Fingers wind a slide's feed screw with this crank, at up to 60 N on a handle that weighs about 25 g and has a 6.025 mm shank, 12 mm long, and a 7.5 mm shoulder. The screw offers a 9.96 mm stub with a flat 4 mm from its axis; an M10 nut at 25 Nm clamps the crank against a 21.5 mm hub over 14 mm of length, and an M4 x 5 set screw bears on the flat. A table top lies 30.5 mm above the axis and the sweep may rise at most 3 mm over it. Vibration must not easily turn the crank by itself. The shop needs 4,000 a year.

A single turned bar of free-cutting steel gives hub, handle head and counterweight in one piece. It is then cross-drilled, milled and plated, with no joints to work loose.

The sweep limit sets the throw. At 25 mm, with 15 mm and 19 mm drums ending 31 mm from the axis, the corners sweep 32.3 mm and rise 1.8 mm above the table. A longer throw would ease the hand but soon use up the rest.

The 19 mm weight offsets about three quarters of the moment of head and handle. Necks of 9.5 mm join the drums.

The 18 mm hub is milled to 14 mm between flats, so hub and nut bear squarely. Its set screw, 5 mm long, ends flush when it touches the flat. A flat seat in the head supports the handle's shoulder above a 6 mm hole.

The part in FreeCAD (millimetres):

```python
"""Crank. One turned bar along y: counterweight, hub and handle head, cross-drilled for screw and handle."""

import FreeCAD as App
import Part
from FreeCAD import Vector

EDGE = 0.5
BREAK = 0.3
SEAT_D = 10
SET_SCREW_D = 4
CRANK_HUB_D, CRANK_HUB_L, CRANK_FLATS, NECK_D = 18, 18, 14, 9.5
HEAD_D, HEAD_FROM, HEAD_TO, THROW = 15, 16.5, 31, 25
WEIGHT_D, WEIGHT_FROM, WEIGHT_TO = 19, 16.5, 31
HANDLE_SEAT = 6
SHANK_D = 6

X, Y, Z = Vector(1, 0, 0), Vector(0, 1, 0), Vector(0, 0, 1)

drums = [(WEIGHT_D, -WEIGHT_TO, -WEIGHT_FROM), (CRANK_HUB_D, -CRANK_HUB_L / 2, CRANK_HUB_L / 2), (HEAD_D, HEAD_FROM, HEAD_TO)]

crank = Part.makeCylinder(NECK_D / 2, WEIGHT_FROM + HEAD_FROM, Vector(0, -WEIGHT_FROM, 0), Y)
for d, start, stop in drums:
    drum = Part.makeCylinder(d / 2, stop - start, Vector(0, start, 0), Y)
    rims = [e for e in drum.Edges if isinstance(e.Curve, Part.Circle)]
    crank = crank.fuse(drum.makeChamfer(EDGE, rims))

side = CRANK_HUB_D + 2
flat = Part.makeBox(side, side, NECK_D, Vector(-side / 2, -side / 2, CRANK_FLATS / 2))
seat = Part.makeCylinder(SEAT_D / 2, 2 * CRANK_HUB_D, Vector(0, 0, -CRANK_HUB_D), Z)
set_screw = Part.makeCylinder(SET_SCREW_D / 2, CRANK_HUB_D, Vector(0, 0, 0), X)
crank = crank.cut(flat).cut(flat.mirror(Vector(0, 0, 0), Z)).cut(seat).cut(set_screw)

handle = Vector(0, THROW, HANDLE_SEAT)
sink_r = SHANK_D / 2 + BREAK
pocket = Part.makeCylinder(NECK_D / 2, HEAD_D, handle, Z)
shank = Part.makeCylinder(SHANK_D / 2, HEAD_D, handle, -Z)
sink = Part.makeCone(sink_r, 0, sink_r, handle, -Z)
crank = crank.cut(pocket).cut(shank).cut(sink)

result = crank.removeSplitter()
Part.show(result)
```
